Design the side wall of a tracked outdoor robot; one pattern serves left and right, 400 a year. Positions are rearward/up in mm, from the robot's middle on the glass. Gearmotor: 25 boss at 200/32, four M4 on a 35 circle at 45°. M8 axles: ±49/32. Idler bush, 14 across: slides from -202 to -195 at 32 up. Brush: 10 mm bush at -246/24; 6 mm pin 20 above stops at ±10°. Air pipes, 19.05: ±124.5/82. M5 sensors: ±124.5/34. M4 screws: suction chambers ±89.5/25, ±159.5/25; tray ±20/23, ±140/23, -215 and 237 at 65 and 83; crossmember -5/77, -5/89; lift rail -67.5, -49.5, 58.5 at 83; tensioner -221/20.7, -221/43.3; deck block -246.5/85. Lifting-rod screws at 83: M5 -58; M4 -41, 68 (±0.75). M3 sensor: 226.3/79, 251.7/79. Grommets: 10 mm -184/90.5; 7 mm -199/92, 180/92. Tray underside: 14.5 as far as 170, 9 under motor from 190 to 208, then rising 32°. Belt pull 163 N; lift 270 N.

Nearly everything bolts to this wall, so it is one flat plate of 6061-T6, 4.76 mm thick. That gives an M4 thread almost seven pitches, and no nuts are needed for the tray, chambers or rail. All holes go right through, so the same plate serves either side.

A laser cuts the outline, the clearance holes and the slots. The gearbox seat, the bush seat and the threads have to be truer than a laser edge, and are made in a jig.

The idler slot is 14.2 mm wide for the 14 mm bush. The curved slot is 6.8 mm wide, and its ends stop the 6 mm pin at 10 degrees each way, so the brush needs no separate stops. The grommet holes open through the top edge, and leads lift out without a plug being threaded through. The lower edge follows the tray, dips under the motor, then rises at 32 degrees to the rear. A slot at the rear rod takes up the spread in the rod's position.

The part in FreeCAD (millimetres):

```python
"""Side plate. x runs to the rear, y up."""

import math
import FreeCAD as App
import Part
from FreeCAD import Vector

SHEET = 1.52  # 5052 sheet of tray, straps and covers
SHEET_R = 2  # inner bend radius
CLEAR = {3: 3.4, 4: 4.5, 5: 5.5, 8: 8.2}  # clearance holes
SHELL_SCREW_Y = -246.5
SIDE_SCREW_Y = (-5, 231)
BAIL_Y = -58
HANDLE_Y = (-41, 68)
RAIL_Z = 83
RAIL_PITCH = 12
RAIL_SCREW_Y = (-67.5, -49.5, 58.5)  # its screws into the side plate
SPAN_PLAY = 1.5  # a bent handle's span varies: its rear socket is a slot, and that foot's screw has as much room
BAIL_SCREW, HANDLE_SCREW = 5, 4  # they pass from the battery's bay through side plate and rail, and are screwed across the feet
SIDE_T = 4.76
SIDE_Y = 255
SIDE_TOP = 97
FLOOR_Z = 16
TUB_FRONT = -228
TUB_REAR = 250
TROUGH_Z = 10.5
TROUGH_Y = (170, 190, 208)
TAIL_RAMP = 32
FLANGE_SCREW_Y = (-140, -20, 20, 140)
FLANGE_SCREW_Z = 23
TAB_SCREW_IN = 13
TAB_SCREW_Z = (65, 83)
GROMMET_TOP = 95.5
GROMMET, GROMMET_Y, SMALL_GROMMET, SMALL_GROMMET_Y = (10, 5.5), -184, (7, 3), (-199, 180)  # hole and bore
AXLE_Z = 32
END_Y = 200
ROAD_Y = 49
SLIDE_BUSH = (12.1, 14, 4.5)
TAKE_UP = (2, 5)
GUIDE_SCREW = (5.5, 11.3)
TRACK_MOTOR = dict(d=42, gear=42, long=118, boss=25, circle=35, screw=4, shaft=22, flat=16)
SHOE_Y = 124.5
HOSE_LOW = 34
HOSE_HIGH = 82
SENSOR_THREAD = (5, 4)
LUG_Y = 35
LUG_Z = 25
PIPE_D = 19.05
PIVOT_Y, PIVOT_Z, FLOAT, STOP_R = -246, 24, 10, 20
CHEEK_Y, CHEEK_Z, CHEEK_R = -257, 55, 9  # the side plate ahead of pivot and stop, rounded below
STOP_PIN = 6
BUSH = (10, 16)
EDGE_SENSOR_AT = (239, 72)
EDGE_SENSOR_HOLES = (25.4, 7)
SIDES = (1, -1)  # rearward or up, and the opposite way


def tan(degrees):
    return math.tan(math.radians(degrees))


def polar(r, degrees):
    return r * math.cos(math.radians(degrees)), r * math.sin(math.radians(degrees))


def paired(x, ys):
    """Points on both sides of the middle."""
    return [(s * x, y) for y in ys for s in SIDES]


ROD_YS = (BAIL_Y, *HANDLE_Y)
ROD_SCREWS = (BAIL_SCREW, HANDLE_SCREW, HANDLE_SCREW)
TUB_SCREWS = [(y, FLANGE_SCREW_Z) for y in FLANGE_SCREW_Y] + [(y, z) for y in (TUB_FRONT + TAB_SCREW_IN, TUB_REAR - TAB_SCREW_IN) for z in TAB_SCREW_Z]
CROSS_SCREWS = [(SIDE_SCREW_Y[0], RAIL_Z + s * RAIL_PITCH / 2) for s in SIDES]
LUG_SCREWS = [(e * SHOE_Y + s * LUG_Y, LUG_Z) for e in (-1, 1) for s in SIDES]
RAIL_SCREWS = [(y, RAIL_Z) for y in RAIL_SCREW_Y]
EDGE_SCREWS = [(EDGE_SENSOR_AT[0] + s * EDGE_SENSOR_HOLES[0] / 2, EDGE_SENSOR_AT[1] + EDGE_SENSOR_HOLES[1]) for s in SIDES]
GROMMETS = [(y, GROMMET_TOP - size[0] / 2, size[0]) for size, ys in ((GROMMET, [GROMMET_Y]), (SMALL_GROMMET, SMALL_GROMMET_Y)) for y in ys]  # y, z, hole
BLOCK_BOLT = (SHELL_SCREW_Y, 85)
GUIDE_Y = TUB_FRONT + SHEET
GUIDE_SCREWS = [(GUIDE_Y + GUIDE_SCREW[0], AXLE_Z + s * GUIDE_SCREW[1]) for s in SIDES]
TAPPINGS = [(e * SHOE_Y, HOSE_LOW) for e in (-1, 1)]


def motor_circle(motor):
    return [polar(motor["circle"] / 2, 45 + 90 * k) for k in range(4)]


def keel(front, rear):
    """Corners (y, z) of the underside of tray and side plates. Set down tail first on a tilt of 30 degrees, the robot meets the glass with its belts."""
    floor, trough = FLOOR_Z - SHEET, TROUGH_Z - SHEET
    return [(front, floor), (TROUGH_Y[0], floor), (TROUGH_Y[1], trough), (TROUGH_Y[2], trough), (rear, trough + (rear - TROUGH_Y[2]) * tan(TAIL_RAMP))]


def side_plate_holes():
    """(y, z, diameter) of the holes that the laser cuts to size."""
    holes = [(END_Y + y, AXLE_Z + z, CLEAR[4]) for y, z in motor_circle(TRACK_MOTOR)]
    holes += [(s * ROAD_Y, AXLE_Z, CLEAR[8]) for s in SIDES] + [(s * SHOE_Y, HOSE_HIGH, PIPE_D + 0.25) for s in SIDES]
    holes += [(y, RAIL_Z, CLEAR[d]) for y, d in zip(ROD_YS[:-1], ROD_SCREWS)]
    return holes + [(y, z, CLEAR[4]) for y, z in CROSS_SCREWS + GUIDE_SCREWS + [BLOCK_BOLT]]


def upright_edges(shape, points):
    """Edges through the thickness at the given corners."""
    corners = [Vector(y, z, SIDE_T / 2) for y, z in points]
    return [e for e in shape.Edges if any(e.CenterOfMass.distanceToPoint(c) < 0.01 for c in corners)]


def cutter(*pieces):
    """Prism through the plate. Its outline is given piece by piece: two points for a line, three for an arc."""
    edges = []
    for piece in pieces:
        points = [Vector(y, z, -1) for y, z in piece]
        curve = Part.Arc(*points) if len(points) == 3 else Part.LineSegment(*points)
        edges.append(curve.toShape())
    return Part.Face(Part.Wire(edges)).extrude(Vector(0, 0, SIDE_T + 2))


def hole(y, z, d):
    return Part.makeCylinder(d / 2, SIDE_T + 2, Vector(y, z, -1))


def slot(y, z, length, d):
    """Slot along y, with its length between the centres of its ends."""
    r, front, rear = d / 2, y - length / 2, y + length / 2
    return cutter(
        [(front, z - r), (rear, z - r)],
        [(rear, z - r), (rear + r, z), (rear, z + r)],
        [(rear, z + r), (front, z + r)],
        [(front, z + r), (front - r, z), (front, z - r)],
    )


def grommet_notch(y, z, d):
    """Round seat with a narrower way in from above."""
    half = (d - 1) / 2
    neck = z + math.sqrt((d / 2) ** 2 - half ** 2)
    return cutter(
        [(y - half, neck), (y, z - d / 2), (y + half, neck)],
        [(y + half, neck), (y + half, z + d)],
        [(y + half, z + d), (y - half, z + d)],
        [(y - half, z + d), (y - half, neck)],
    )


def float_slot():
    # the ends of this slot stop the brush float
    swing = FLOAT - math.degrees(0.4 / STOP_R)
    r = (STOP_PIN + 0.8) / 2
    low, high = 90 - swing, 90 + swing

    def at(radius, degrees, beyond=0):
        y, z = polar(radius, degrees)
        dy, dz = polar(beyond, degrees + 90)
        return PIVOT_Y + y + dy, PIVOT_Z + z + dz

    inner, outer = STOP_R - r, STOP_R + r
    return cutter(
        [at(outer, low), at(outer, 90), at(outer, high)],
        [at(outer, high), at(STOP_R, high, r), at(inner, high)],
        [at(inner, high), at(inner, 90), at(inner, low)],
        [at(inner, low), at(STOP_R, low, -r), at(outer, low)],
    )


def side_plate_blank():
    under = keel(CHEEK_Y, SIDE_Y)
    outline = [*under, (SIDE_Y, SIDE_TOP), (-SIDE_Y, SIDE_TOP), (-SIDE_Y, CHEEK_Z + 3), (CHEEK_Y, CHEEK_Z)]
    wire = Part.makePolygon([Vector(y, z, 0) for y, z in outline + outline[:1]])
    blank = Part.Face(wire).extrude(Vector(0, 0, SIDE_T))
    blank = blank.makeFillet(CHEEK_R, upright_edges(blank, under[:1]))
    blank = blank.makeFillet(SHEET + SHEET_R, upright_edges(blank, [*under[1:], *paired(SIDE_Y, [SIDE_TOP])]))
    cuts = [grommet_notch(y, z, d) for y, z, d in GROMMETS]
    cuts += [hole(y, z, d) for y, z, d in side_plate_holes()]
    cuts.append(slot(-END_Y + (TAKE_UP[1] - TAKE_UP[0]) / 2, AXLE_Z, sum(TAKE_UP), SLIDE_BUSH[1] + 0.2))
    cuts.append(slot(HANDLE_Y[1], RAIL_Z, SPAN_PLAY, CLEAR[HANDLE_SCREW]))
    cuts.append(float_slot())
    return blank.cut(cuts)


plate = side_plate_blank()
for spots, d in ((TUB_SCREWS + LUG_SCREWS + RAIL_SCREWS, 4), (EDGE_SCREWS, 3), (TAPPINGS, SENSOR_THREAD[0]), ([(END_Y, AXLE_Z)], TRACK_MOTOR["boss"]), ([(PIVOT_Y, PIVOT_Z)], BUSH[0])):
    plate = plate.cut([hole(y, z, d) for y, z in spots])

result = plate
Part.show(result)
```
